This body of a car's ride height sensor holds a turning shaft, a circuit board and a three-way plug by the wheel, at -40 to +105 °C and IP67; 200,000 are needed a year. From the shaft's axis, with z = 0 at the back and y toward the plug, it takes a 10 × 10 mm bush at z = 15 to 25, a 16 × 4 mm shaft seal at z = 26.5 to 30.5, and a steel bracket at z = 25 on M5 screws at (-12.5, -13) and (12.5, 13). The lever's hub turns at z = 32. The 1.6 mm board lies at z = 4.5 to 6.1, under a cap that seats at z = 16 on a ring of 15.7 mm, and a 1.2 mm cover closes the back. The plug seals in an oval mouth, 20 × 14 mm, centred at z = 9.2, keyed at two corners on the +x side and latched toward -z; it is pushed home with 75 N. Three tab terminals, 1.5 × 0.6 mm, at x = -4, 0 and 4, lead from the plug to the board, which their tails meet at y = 20.5.

The bearing, board and plug must keep their places in the wet, so I choose PBT-GF30, injection moulded. The chamber pulls along the shaft, its walls with 0.7° of draft; only the shroud needs a slide. Side walls are about 2.5 mm and the front 2 mm.

The bush goes in from the chamber, up to a shoulder at z = 25. Eight small ribs grip it by 0.05 mm a side, so the drafted bore need not be exact. An annular well behind the seal holds grease.

Cover and cap are laser welded. Each meets a rib 0.9 mm wide with a groove beside it for the melt. Brass inserts moulded into the bosses stand 0.1 mm proud and take the screws' clamp load. Three posts carry the board, with pegs that are staked over it. The shroud is smooth inside for the plug's seal, with two square corners as the key and a nose for the latch.

CAD program (CadQuery, mm):

```python
"""Housing, drawn with its pegs staked and its weld ribs melted down. With staked = False it is as moulded: the pegs are pointed and the ribs stand 0.2 higher. The pockets are the room of the terminals and the inserts, which are moulded in."""

import math
import cadquery as cq

DRAFT, WALL = 0.7, 2.5
BOX_W, BOX_BOTTOM, BOX_TOP, BOX_DEPTH = 26, -13, 26, 21.5
SEAM_Z, SEAM_STEP, TOP_STEP = 17, 0.1, 0.3
FLOOR_Z, PLUG_Y = BOX_DEPTH - 2, BOX_TOP - TOP_STEP
RIB, RIB_END, RAMP_END, WEB_X, WEB_Y, LUG_L, LUG_H = 1.5, 12, 16, 9.2, 5, 4.5, 3.5
SCREW_X, SCREW_Y = 12.5, 13
SCREWS = [(-SCREW_X, -SCREW_Y), (SCREW_X, SCREW_Y)]
BOSS_D, BOSS_TOP_D, BOSS_Z = 10.5, 9, 25
HUB_D = 21
TOWER_Z = 31.7
INSERT_D, INSERT_BODY_D, INSERT_L, INSERT_PROUD, CORE_D = 7, 6.4, 14, 0.1, 5.4  # M5 brass inserts, on which the bracket bears
BUSH_Z, BUSH_D, BUSH_L = 15, 10, 10  # oiled sintered bush 6 x 10 x 10, pressed in up to a shoulder
CRUSH_RIBS, CRUSH_D, CRUSH_GRIP = 8, 0.9, 0.05  # the ribs that grip it
SEAL_Z, SEAL_BORE, SEAL_D, SEAL_L = 26.5, 8, 16, 4  # seat for a radial shaft seal 8 x 16 x 4
GREASE_BORE, GREASE_D = 13, 15.2  # grease well behind the seal
SLEEVE_D, SPIGOT_D, SCALLOP_R = 15.7, 11.9, 5.2
COVER_T = 1.2
LEDGE = 1.4
CAP_SEAT_Z = 16
WELD_W, WELD_H, MELT = 0.9, 0.3, 0.2  # weld ribs under cover and cap, and how far they melt down into the groove beside them
SHROUD_W, SHROUD_H, SHROUD_WALL, SHROUD_END, SHROUD_DRAFT, PLUG_Z = 22.5, 16.5, 1.25, 46.5, 0.55, 9.2
SHROUD_STEP, SHROUD_STEP_DEPTH, SHROUD_BLEND = 0.7, 9, 0.6
KEY_R, KEY_WALL, KEY_SIDE, KEY_DEPTH = 2.8, 1.05, 3.3, 6
LATCH_W, LATCH_H, LATCH_L, LATCH_Y = 3, 1.3, 5, 37  # nose for the plug's latch
PIN_PITCH, PIN_T, PIN_R, TAIL_Y, TAIL_W = 4, 0.6, 1.8, 20.5, 1  # three 1.5 mm tab terminals
PINS, PIN_RIB_W, PIN_RIB_L = [-PIN_PITCH, 0, PIN_PITCH], 2.8, 5.4
BOARD_Z = 4.5
BOARD_T = 1.6
POSTS, POST_D, POST_L = [(-7.7, 14.5), (-7.3, -7.3), (7.7, -7)], 3, 2.6
PEG_D, PEG_L, PEG_HEAD_D, PEG_HEAD_H = 1.5, 2.6, 2.6, 0.5  # heat-staked over the board
TRACK_Z = BUSH_Z + BUSH_L
SCREW_D = 5
BLADE_EDGE = [(0, TAIL_W / 2), (-1.3, TAIL_W / 2, 0.3), (-1.3, 1.2, 0.3), (-2.3, 1.2, 0.3), (-2.3, 0.75), (-10, 0.75), (-11, 0.45)]
TAIL_EDGE = [(0, -TAIL_W / 2), (3.7, -TAIL_W / 2), (4.3, -0.3)]
BLADE, TAIL = (edge + [(x, -y, *r) for x, y, *r in edge[::-1]] for edge in (BLADE_EDGE, TAIL_EDGE))


def outline(corners):
    """A sketch from corners (x, y) or (x, y, radius)."""
    points = [c[:2] for c in corners]
    sketch = cq.Sketch().polygon([*points, points[0]])
    for x, y, radius in (c for c in corners if len(c) == 3):
        sketch = sketch.reset().vertices(cq.selectors.NearestToPointSelector((x, y, 0))).fillet(radius)
    return sketch.reset()


def spin(corners):
    """Revolves a half section (r, z) about z."""
    return cq.Workplane("XZ").placeSketch(outline(corners)).revolve(360, (0, 0, 0), (0, 1, 0))


def level(z):
    return cq.Workplane("XY", origin=(0, 0, z))


def across(y):
    """The plane square to the connector at y, with its origin on the connector's axis."""
    return cq.Plane(origin=(0, y, PLUG_Z), xDir=(1, 0, 0), normal=(0, 1, 0))


def drafted_slot(plane, length, width, depth, taper):
    """A slot that narrows from the plane on."""
    shrink = 2 * abs(depth) * math.tan(math.radians(taper))
    return (
        cq.Workplane(plane)
        .slot2D(length, width)
        .workplane(offset=depth)
        .slot2D(length - shrink, width - shrink)
        .loft()
    )


def chamber(grow=0):
    """The outline of the electronics chamber, scalloped round the screw bosses."""
    return (
        cq.Sketch()
        .push([(0, (PLUG_Y + BOX_BOTTOM) / 2)])
        .rect(BOX_W - 2 * (WALL - grow), PLUG_Y - BOX_BOTTOM - 2 * (WALL - grow))
        .reset()
        .push(SCREWS)
        .circle(SCALLOP_R - grow, mode="s")
        .reset()
        .vertices()
        .fillet(1)
        .reset()
    )


def make_terminal():
    blade = cq.Workplane("XY").placeSketch(outline(BLADE)).extrude(PIN_T)
    bend = (
        cq.Workplane("YZ", origin=(0, 0, -PIN_R))
        .pushPoints([(0, PIN_R + PIN_T / 2)])
        .rect(TAIL_W, PIN_T)
        .revolve(90, (0, 0, 0), (1, 0, 0))
    )
    tail_plane = cq.Plane(origin=(PIN_R, 0, -PIN_R), xDir=(0, 0, -1), normal=(1, 0, 0))
    tail = cq.Workplane(tail_plane).placeSketch(outline(TAIL)).extrude(PIN_T)
    return blade.union(bend).union(tail)


def make_insert():
    """Its head takes the clamp load; three knurled bands and the two grooves between them anchor it."""
    bore, head, body, groove = SCREW_D / 2, INSERT_D / 2, INSERT_BODY_D / 2, INSERT_BODY_D / 2 - 0.3
    insert = spin([(bore, 0), (bore, -INSERT_L), (body, -INSERT_L), (body, -1.5), (head, -1.5), (head, 0)])
    for z in (-5, -11):
        insert = insert.cut(spin([(groove, z), (head, z), (head, z + 1), (groove, z + 1)]))
    return insert


staked = True
pockets = True

side, front, over, top = BOX_W / 2, BOX_W / 2 - SEAM_STEP, BOX_TOP + 1, BOSS_Z - INSERT_PROUD
hub, sleeve, spigot, bush, seal = HUB_D / 2, SLEEVE_D / 2, SPIGOT_D / 2, BUSH_D / 2 + 0.03, SEAL_D / 2
melt = 0 if staked else MELT

room = level(0).placeSketch(chamber()).extrude(FLOOR_Z, taper=DRAFT).faces(">Z").edges().fillet(0.6)

# box and screw bosses, drafted both ways from the seam
boss_corners = (
    cq.selectors.BoxSelector((-side - 1, BOX_BOTTOM - 1, -1), (-side + 7, BOX_BOTTOM + 7, 1))
    + cq.selectors.BoxSelector((side - 1, SCREW_Y - 7, -1), (side + 1, SCREW_Y + 7, 1))
)
housing = cq.Workplane("XY")
for x, boss_d, end in ((side, BOSS_D, 0), (front, BOSS_TOP_D, BOX_DEPTH)):
    plan = (
        outline([(-x, BOX_BOTTOM), (x, BOX_BOTTOM, 2), (x, over), (-x, over)])
        .push(SCREWS)
        .circle(boss_d / 2)
        .reset()
        .clean()
        .vertices(boss_corners)
        .fillet(1.5)
        .reset()
    )
    half = level(SEAM_Z).placeSketch(plan).extrude(end - SEAM_Z, taper=DRAFT)
    housing = housing.union(half) if housing.objects else half

# boss tops, the ramped rib with its web to the tower, and the rib and lug along the other side
ribs = (
    cq.Sketch()
    .push(SCREWS)
    .circle(BOSS_TOP_D / 2)
    .reset()
    .polygon([(-front, -SCREW_Y), (RIB - front, -SCREW_Y), (RIB - front, -WEB_Y), (-WEB_X, -WEB_Y),
              (-WEB_X, WEB_Y), (RIB - front, WEB_Y), (RIB - front, RAMP_END), (-front, RAMP_END), (-front, -SCREW_Y)])
    .polygon([(front - RIB, SCREW_Y), (front, SCREW_Y), (front, over), (front - RIB, over), (front - RIB, SCREW_Y)])
    .clean()
)
housing = housing.union(level(SEAM_Z).placeSketch(ribs).extrude(top - SEAM_Z, taper=DRAFT))
ramp = (
    cq.Workplane("YZ")
    .polyline([(RAMP_END, BOX_DEPTH), (RAMP_END, BOSS_Z), (RIB_END, BOSS_Z)])
    .close()
    .extrude(-side)
)
lug = cq.Workplane("XY", origin=(front - RIB / 2, BOX_TOP, top)).box(
    RIB - 2 * (top - SEAM_Z) * math.tan(math.radians(DRAFT)), 2 * LUG_L, LUG_H, centered=(True, True, False))
housing = housing.cut(ramp).union(lug)

# bearing tower
housing = housing.union(
    spin([(0, FLOOR_Z), (hub + 1.3, FLOOR_Z), (hub + 1.3, BOX_DEPTH), (hub + 0.1, BOX_DEPTH, 1), (hub - 0.1, TOWER_Z, 0.4), (0, TOWER_Z)]))

# end face, stepped under the connector
end_face = cq.Workplane("XY", origin=(0, BOX_TOP, 0))
housing = housing.cut(end_face.box(2 * BOX_W, 20, 4 * BOSS_Z, centered=(True, False, True)))
housing = housing.cut(end_face.box(2 * BOX_W, 2 * TOP_STEP, FLOOR_Z + TOP_STEP, centered=(True, True, False)))

# chamber, rebate and weld rib for the cover, bush sleeve with spigot and weld rib for the cap, board posts and terminal ribs
groove_h = COVER_T + WELD_H + melt * WELD_W / (LEDGE - WELD_W)
weld_groove = (
    level(0).placeSketch(chamber(LEDGE)).extrude(groove_h)
    .cut(level(0).placeSketch(chamber(WELD_W)).extrude(groove_h))
)
housing = (
    housing.cut(room)
    .cut(level(0).placeSketch(chamber(LEDGE)).extrude(COVER_T - melt))
    .cut(weld_groove)
    .union(spin([(0, BUSH_Z), (spigot, BUSH_Z), (spigot, CAP_SEAT_Z + WELD_H + melt), (sleeve - WELD_W, CAP_SEAT_Z + WELD_H + melt),
                 (sleeve - WELD_W, CAP_SEAT_Z - melt), (sleeve, CAP_SEAT_Z - melt), (sleeve + 0.05, FLOOR_Z), (0, FLOOR_Z)]))
)
post = drafted_slot(cq.Plane.XY(origin=(POST_L / 2, 0, FLOOR_Z)), POST_L + POST_D, POST_D, BOARD_Z + BOARD_T - FLOOR_Z, DRAFT)
for (x, y), to_wall in zip(POSTS, (180, 225, 0)):
    housing = housing.union(post.rotate((0, 0, 0), (0, 0, 1), to_wall).translate((x, y, 0)))
housing = housing.union(level(BOARD_Z).pushPoints(POSTS).circle(PEG_D / 2).extrude(BOARD_T))
if staked:
    housing = housing.union(level(BOARD_Z).pushPoints(POSTS).circle(PEG_HEAD_D / 2).extrude(-PEG_HEAD_H))
else:
    point = cq.Solid.makeCone(PEG_D / 4, PEG_D / 2, PEG_L)
    housing = housing.union(level(BOARD_Z - PEG_L).pushPoints(POSTS).eachpoint(lambda loc: point.moved(loc), True))
pin_ribs = (
    cq.Sketch()
    .push([(x, TAIL_Y + (PIN_RIB_L - PIN_RIB_W) / 2) for x in PINS])
    .rect(PIN_RIB_W, PIN_RIB_L)
    .reset()
    .vertices()
    .fillet(0.6)
    .reset()
)
housing = housing.union(level(FLOOR_Z).placeSketch(pin_ribs).extrude(PLUG_Z - PIN_T - PIN_R - FLOOR_Z, taper=DRAFT))

# the seats of bush and seal with their lead-ins, the grease well, and the cores behind the inserts
housing = housing.cut(
    spin([(0, BUSH_Z), (bush + 0.12, BUSH_Z), (bush, TRACK_Z), (SEAL_BORE / 2 + 0.25, TRACK_Z), (SEAL_BORE / 2 + 0.25, SEAL_Z),
          (GREASE_BORE / 2 - 0.06, SEAL_Z), (GREASE_BORE / 2, BOX_DEPTH, 0.4), (GREASE_D / 2, BOX_DEPTH, 0.4), (GREASE_D / 2 + 0.06, SEAL_Z),
          (seal, SEAL_Z), (seal, SEAL_Z + SEAL_L), (seal + 0.4, TOWER_Z), (0, TOWER_Z)]))
crush_r = (BUSH_D + CRUSH_D) / 2 - CRUSH_GRIP
crush_tip = cq.Solid.makeCone(CRUSH_D / 4, CRUSH_D / 2, 0.8)
core = cq.Solid.makeCone(CORE_D / 2 + 0.12, CORE_D / 2, BOSS_Z - INSERT_L)
housing = (
    housing
    .union(level(BUSH_Z + 1).polarArray(crush_r, 0, 360, CRUSH_RIBS).circle(CRUSH_D / 2).extrude(BUSH_L - 1))
    .union(level(BUSH_Z + 1 - 0.8).polarArray(crush_r, 0, 360, CRUSH_RIBS).eachpoint(lambda loc: crush_tip.moved(loc), True))
    .cut(level(0).pushPoints(SCREWS).eachpoint(lambda loc: core.moved(loc), True))
    .cut(level(0).pushPoints(SCREWS).circle(SCREW_D / 2).extrude(BOSS_Z))
)

# connector shroud: round at one end, keyed by two cored square corners at the other
w, h = SHROUD_W / 2, SHROUD_H / 2
shroud = (
    cq.Workplane(across(PLUG_Y))
    .placeSketch(outline([(-w, -h, h - 0.2), (w, -h, KEY_R), (w, h, KEY_R), (-w, h, h - 0.2)]))
    .extrude(SHROUD_END - PLUG_Y, taper=SHROUD_DRAFT)
)
housing = (
    housing.union(shroud)
    .edges(cq.selectors.BoxSelector((-w - 0.3, PLUG_Y - 0.1, PLUG_Z - h - 0.3), (w + 0.3, PLUG_Y + 0.1, PLUG_Z + h + 0.3), boundingbox=True))
    .fillet(SHROUD_BLEND)
)
step_y = SHROUD_END - SHROUD_STEP_DEPTH
for start, end, wall in ((SHROUD_END, step_y, SHROUD_WALL), (step_y, PLUG_Y, SHROUD_WALL + SHROUD_STEP)):
    housing = housing.cut(drafted_slot(across(start), SHROUD_W - 2 * wall, SHROUD_H - 2 * wall, end - start, SHROUD_DRAFT))
u, v = w - KEY_WALL, h - KEY_WALL
key = (
    cq.Workplane(across(SHROUD_END))
    .placeSketch(outline([(u, v, 1.7), (u - KEY_SIDE, v, 0.45), (u, v - KEY_SIDE, 0.45)]))
    .extrude(-KEY_DEPTH, taper=SHROUD_DRAFT)
)
housing = housing.cut(key).cut(key.mirror("XY", (0, 0, PLUG_Z)))
root, crest = PLUG_Z - h + 0.5, PLUG_Z - h - LATCH_H
nose = (
    cq.Workplane("YZ")
    .polyline([(LATCH_Y, root), (LATCH_Y, crest), (LATCH_Y + 1, crest), (LATCH_Y + LATCH_L, root)])
    .close()
    .extrude(LATCH_W / 2, both=True)
)
housing = housing.union(nose)

if pockets:
    insert = make_insert()
    for x, y in SCREWS:
        housing = housing.cut(insert.translate((x, y, BOSS_Z)))
    terminal = make_terminal().rotate((0, 0, 0), (0, 0, 1), -90)
    for x in PINS:
        housing = housing.cut(terminal.translate((x, TAIL_Y + PIN_T / 2 + PIN_R, PLUG_Z - PIN_T / 2)))

result = housing
```
